Cap for the end of a stator tooth, between iron and winding. One design serves both ends: 24 a motor, 1.44 million a year. Datum: stack face z = 0, z away from the iron; motor axis at y = 0, tooth along +y.

- Tooth: 4 wide from y = 14.5 to 25, with a 6 wide shoe inside that. A 2.05 hole at y = 27.6, open at the stack's back, is free for locating to a depth of 3; beyond that, one tooth's hole holds the stator's key.
- Coil: 58 turns of 0.60 wire. Slot film, 0.2 thick, stands 2.2 out of the stack beside the tooth.
- Two 0.8 x 7 pins, held by a knurled foot, at x = ±3.6, y = 25.9 take the wire's ends, each wrapped 1.4 high.
- A 1.6 thick wiring board rests at z = 7.5; the pins must come through it.
- Neighbours every 30°; stator bore 27.4; housing bore 55 in front of the stack, 56 round and behind it.
- Soldering heat at the pins; flame class V-0.

Glass-filled PBT in its V-0 grade insulates, stands brief soldering and moulds quickly. The tool parts at the stack face and pulls straight.

The saddle over the tooth is 3 high, so the film's end stays 0.8 below its top, and rounded edges spare the enamel. An inner flange of 4.5 and an outer one of 7.5 keep the turns in place.

The middle of the outer flange carries the board. Beside it, shoulders at 5.5 take the pins, 2.8 deep. The wrapped wire ends at 6.9, under the board, and the pins stand 0.6 above it for solder. A 0.8 groove leads the wire's start down to the saddle behind the later layers.

A 2 mm tab, 3 long, enters the hole in the stack, and two lugs straddle the shoe, so the cap cannot turn while it is wound. Each side stays 0.05 inside its sector.

The part in CadQuery (millimetres):

```python
"""Insulator. The cap on one end of a tooth; z = 0 lies on the stack."""

import math
import cadquery as cq

SIDE = 60
TEETH = 12
SECTOR = 180 / TEETH
STATOR_D = 56
STATOR_BORE = 27.4
TOOTH_W = 4
SLOT_TOP = 25
SLOT_FOOT = 14.5
SHOE_W = 6
DOWEL_D = 2
KEYHOLE_R = 27.6
LINER_T = 0.2
SADDLE, SADDLE_R, HEAD_DRAFT, HEAD_GAP = 3, 0.8, 0.6, 0.05
HEAD_R, INNER_H, SHOULDER_H, HEAD_H, REST_W = 27.3, 4.5, 5.5, 7.5, 2.4
TAB_L, LUG_L, WIRE_WAY = 3, 1.5, 0.8
COIL_PIN = (3.6, 25.9)
COIL_PIN_D = 0.8
COIL_PIN_IN = 2.8


def lean(depth, angle):
    """How far a face with this draft moves over this depth."""
    return depth * math.tan(math.radians(angle))


def wedge(y0, y1, gap):
    """The part of one tooth's sector between two radial heights, less a gap to each neighbour."""
    x0, x1 = lean(y0, SECTOR) - gap, lean(y1, SECTOR) - gap
    return cq.Sketch().polygon([(x0, y0), (x1, y1), (-x1, y1), (-x0, y0), (x0, y0)])


def insulator_feet():
    """What reaches into the stack: a tab in the keyhole, and a lug beside each tip of the shoe."""
    tab = (
        cq.Sketch()
        .push([(0, KEYHOLE_R)])
        .circle(DOWEL_D / 2)
        .reset()
        .circle(STATOR_D / 2 - HEAD_GAP, mode="i")
        .clean()
    )
    lugs = wedge(STATOR_BORE / 2, SLOT_FOOT, HEAD_GAP).rect(SHOE_W + HEAD_GAP, SIDE, mode="s")
    return (
        cq.Workplane("XY")
        .placeSketch(tab)
        .extrude(-TAB_L, taper=HEAD_DRAFT)
        .union(cq.Workplane("XY").placeSketch(lugs).extrude(-LUG_L, taper=HEAD_DRAFT))
    )


COIL_PINS = [(way * COIL_PIN[0], COIL_PIN[1]) for way in (1, -1)]  # the wire's start and end

# saddle for the end turns, and the inner flange
saddle_top = TOOTH_W / 2 - lean(SADDLE, HEAD_DRAFT)
insulator = (
    cq.Workplane("XZ", origin=(0, SLOT_FOOT - LINER_T, 0))
    .polyline([(-TOOTH_W / 2, 0), (TOOTH_W / 2, 0), (saddle_top, SADDLE), (-saddle_top, SADDLE)])
    .close()
    .extrude(SLOT_FOOT - SLOT_TOP - 2 * LINER_T)
    .edges("|Y")
    .edges(">Z")
    .fillet(SADDLE_R - LINER_T)
)
inner_flange = (
    cq.Workplane("XY")
    .placeSketch(wedge(STATOR_BORE / 2, SLOT_FOOT, HEAD_GAP))
    .extrude(INNER_H, taper=HEAD_DRAFT)
)

# outer flange: a rest for the wiring board between two shoulders for the pins
outer_flange = (
    cq.Workplane("XY")
    .placeSketch(wedge(SLOT_TOP, SIDE / 2, HEAD_GAP).circle(HEAD_R, mode="i"))
    .extrude(HEAD_H, taper=HEAD_DRAFT)
)
shoulders = (
    cq.Workplane("XY", origin=(0, 0, SHOULDER_H))
    .rarray(REST_W + 2 * TOOTH_W, 1, 2, 1)
    .rect(2 * TOOTH_W, SIDE)
    .extrude(HEAD_H - SHOULDER_H, taper=-HEAD_DRAFT)
)
pin_holes = (
    cq.Workplane("XY", origin=(0, 0, SHOULDER_H))
    .pushPoints(COIL_PINS)
    .circle(COIL_PIN_D / 2)
    .extrude(-COIL_PIN_IN)
)

# groove that leads the wire's start down to the saddle, behind the layers
groove_lean = lean(SHOULDER_H - SADDLE, HEAD_DRAFT)
groove = (
    cq.Workplane("XY", origin=((REST_W + WIRE_WAY) / 2 + LINER_T, SLOT_TOP, SADDLE))
    .rect(WIRE_WAY, 2 * WIRE_WAY)
    .workplane(offset=SHOULDER_H - SADDLE)
    .rect(WIRE_WAY + 2 * groove_lean, 2 * WIRE_WAY + 2 * groove_lean)
    .loft(ruled=True)
)

result = (
    insulator.union(inner_flange)
    .union(outer_flange)
    .cut(shoulders)
    .cut(pin_holes)
    .cut(groove)
    .union(insulator_feet())
)
```
